A tower that dispenses boxes of tablets needs its open top closed for good. Heights are from the top face of the tower's ABS rim.

- The rim is 112.5 mm long and 40.5 mm deep, with straight sides 89 mm long before their 8 mm corners are rounded, and arched ends. On the front a band 62.5 mm wide at its root stands 1.5 mm proud. Its sides slant in, 30 degrees from square, with 1.2 mm blends at the root and the front edge.
- The rim's wall is 1.5 mm thick, and 1 mm at the ends. Its outer edge has a 0.3 mm chamfer. Inside the back wall three upright ribs, 0.5 mm proud, end 3.4 mm below the rim.
- Boxes pass through an opening in one end, whose upper edge is 4.2 mm below the rim. Nothing may hang lower than that.
- A palm leans on the middle with 100 N, and a thumb presses on one end with 50 N.
- The full tower, 3.1 N, may be lifted by this part.
- Outside limit: 130 x 50 mm.
- The shop's moulds have no lifters. It needs 200,000 a year.

Since the top never has to open, cement does the holding. Hooks under a closed top would need lifters. ABS bonds to the ABS rim, and a plain two-plate injection mould makes the part with no undercut.

The rim sits in a groove between an outer skirt and an inner lip, so the cement has a wall to grip on both sides. The skirt leaves 0.15 mm for the bond line and the lip 0.3 mm, except behind the band, where the lip stands further off. The skirt follows the step of the band and overhangs the rim by 1.3 mm, which makes the cap 115.1 x 44.6 mm.

The skirt reaches 3.4 mm below the rim and the lip 3.2 mm, both clear of the boxes' opening at 4.2 mm. The lip ends 0.2 mm above the ribs on the back wall.

The top is 1.8 mm thick. Three braces, 1.1 mm wide and 26 mm apart, run from lip to lip and make the section 5 mm deep where the palm leans.

CAD program (FreeCAD, mm):

```python
"""Cap. The holder is the tower. z runs up from its underside, so the top face of its rim is at z = 126.2."""

import FreeCAD as App
import Part
from FreeCAD import Vector
from math import atan2, cos, degrees, hypot, radians, sin, sqrt, tan

height = 128
least_draft = 0.5
root_r = 0.3  # inside corners, and the gap between the lip and the holder's rim
holder_l, holder_flat = 112.5, 89  # overall, and front and back before the corners are rounded
holder_d = 40.5
corner_r = 8
wall = 1.5  # front and back at the rim; it thickens toward the floor
band_w, band_rise, band_slant, band_blend = 62.5, 1.5, 30, 1.2
flare = 0.5
cap_h, cap_over, cap_r, cap_draft = 5.2, 1.3, 1.2, 2
cap_t, cap_play = 1.8, 0.15  # the play is the cement's bond line
lip_t, lip_h, brace_pitch = 1.1, 3.2, 26  # a lip inside the holder's rim, and three braces across it
rim_z = height - cap_t
edge_z = height - cap_h


def slope(length, angle):
    return length * tan(radians(angle))


blend_l = slope(band_blend, (90 - band_slant) / 2)  # from the band's sharp corner to the end of its blend


def bend(x, y, z, r, start, end):
    """Start, middle and end of an arc about (x, y)."""
    angles = [radians(a) for a in (start, (start + end) / 2, end)]
    return [Vector(x + r * cos(a), y + r * sin(a), z) for a in angles]


def outline(bends):
    """Edges of a closed outline: arcs and single corner points, joined by straight lines."""
    edges = []
    for points, following in zip(bends, bends[1:] + bends[:1]):
        if len(points) == 3:
            edges.append(Part.Arc(*points).toShape())
        if not points[-1].isEqual(following[0], 1e-6):
            edges.append(Part.LineSegment(points[-1], following[0]).toShape())
    return edges


def drafted(low, high):
    """The solid between two outlines, with a plane or a cone from each edge to the one above."""
    faces = [Part.Face(Part.Wire(low)), Part.Face(Part.Wire(high))]
    for a, b in zip(low, high):
        a_start, a_end = [v.Point for v in a.Vertexes]
        b_start, b_end = [v.Point for v in b.Vertexes]
        if isinstance(a.Curve, Part.Circle):
            angle = degrees(a.LastParameter - a.FirstParameter)
            side = Part.LineSegment(a_start, b_start).toShape()
            faces.append(side.revolve(a.Curve.Center, a.Curve.Axis, angle))
        else:
            faces.append(Part.Face(Part.makePolygon([a_start, a_end, b_end, b_start, a_start])))
    return Part.Solid(Part.Shell(faces))


def round_top(shape, z, r):
    return shape.makeFillet(r, [e for e in shape.Edges if e.BoundBox.ZMin > z - 0.01])


def crown(z, grow):
    """The bends along the band's front, from one slanted side to the other."""
    x = band_w / 2 - slope(band_rise, band_slant) - blend_l
    y = holder_d / 2 + band_rise - band_blend
    r = band_blend + grow
    return [
        bend(-x, -y, z, r, 180 + band_slant, 270),
        bend(x, -y, z, r, 270, 360 - band_slant),
    ]


def plan(z, grow, stretch=0, band=False):
    """Straight sides and arched ends, grown all round and stretched at both ends."""
    arch = (holder_l - holder_flat) / 2
    arch_r = hypot(arch, holder_d / 2) ** 2 / (2 * arch)
    arch_x = holder_l / 2 + stretch - arch_r
    corner_y = holder_d / 2 - corner_r
    corner_dx = sqrt((arch_r - corner_r) ** 2 - corner_y**2)
    x = arch_x + corner_dx
    # where the rounded corner runs into the arch
    end = degrees(atan2(corner_y, corner_dx))

    bends = []
    if band:
        root_x, root_y = band_w / 2 + blend_l, holder_d / 2 + band_blend
        r = band_blend - grow
        bends = [
            bend(-root_x, -root_y, z, r, 90, band_slant),
            *crown(z, grow),
            bend(root_x, -root_y, z, r, 180 - band_slant, 90),
        ]
    bends += [
        bend(x, -corner_y, z, corner_r + grow, -90, -end),
        bend(arch_x, 0, z, arch_r + grow, -end, end),
        bend(x, corner_y, z, corner_r + grow, end, 90),
        bend(-x, corner_y, z, corner_r + grow, 90, 180 - end),
        bend(-arch_x, 0, z, arch_r + grow, 180 - end, 180 + end),
        bend(-x, -corner_y, z, corner_r + grow, 180 + end, 270),
    ]
    return outline(bends)


def band_plan(z, grow):
    # the band's slanted sides run on into the body, to the middle of the cap
    band_x = band_w / 2 + slope(holder_d / 2, band_slant) + grow / cos(radians(band_slant))
    return outline([[Vector(-band_x, 0, z)], *crown(z, grow), [Vector(band_x, 0, z)]])


def cap_room():
    """The inside of the cap: a groove between skirt and lip takes the holder's rim."""
    lip_z = rim_z - lip_h
    lip_draft = slope(lip_h, least_draft)

    brace_l = holder_d - 2 * (wall + lip_t)
    top_x, low_x = lip_t / 2, lip_t / 2 - lip_draft
    profile = Part.makePolygon([
        Vector(-top_x, -brace_l / 2, rim_z),
        Vector(top_x, -brace_l / 2, rim_z),
        Vector(low_x, -brace_l / 2, lip_z),
        Vector(-low_x, -brace_l / 2, lip_z),
        Vector(-top_x, -brace_l / 2, rim_z),
    ])
    brace = Part.Face(profile).extrude(Vector(0, brace_l, 0))
    braces = [brace.translated(Vector(i * brace_pitch, 0, 0)) for i in (-1, 0, 1)]

    outside, inside = -(wall + root_r), -(wall + root_r + lip_t)
    lip = drafted(plan(lip_z, outside - lip_draft, flare), plan(rim_z, outside, flare))
    lip = lip.cut(drafted(plan(lip_z, inside + lip_draft, flare), plan(rim_z, inside, flare)))

    room = drafted(
        plan(edge_z, cap_play + slope(cap_h - cap_t, least_draft), band=True),
        plan(rim_z, cap_play, band=True),
    )
    room = room.cut(lip.multiFuse(braces)).removeSplitter()
    return round_top(room, rim_z, root_r)


top_over = cap_over - slope(cap_h, cap_draft)
band = drafted(band_plan(edge_z, cap_over), band_plan(height, top_over))

cap = drafted(plan(edge_z, cap_over), plan(height, top_over))
cap = cap.fuse(band).removeSplitter()
cap = round_top(cap, height, cap_r)
cap = cap.cut(cap_room())

result = cap
Part.show(result)
```
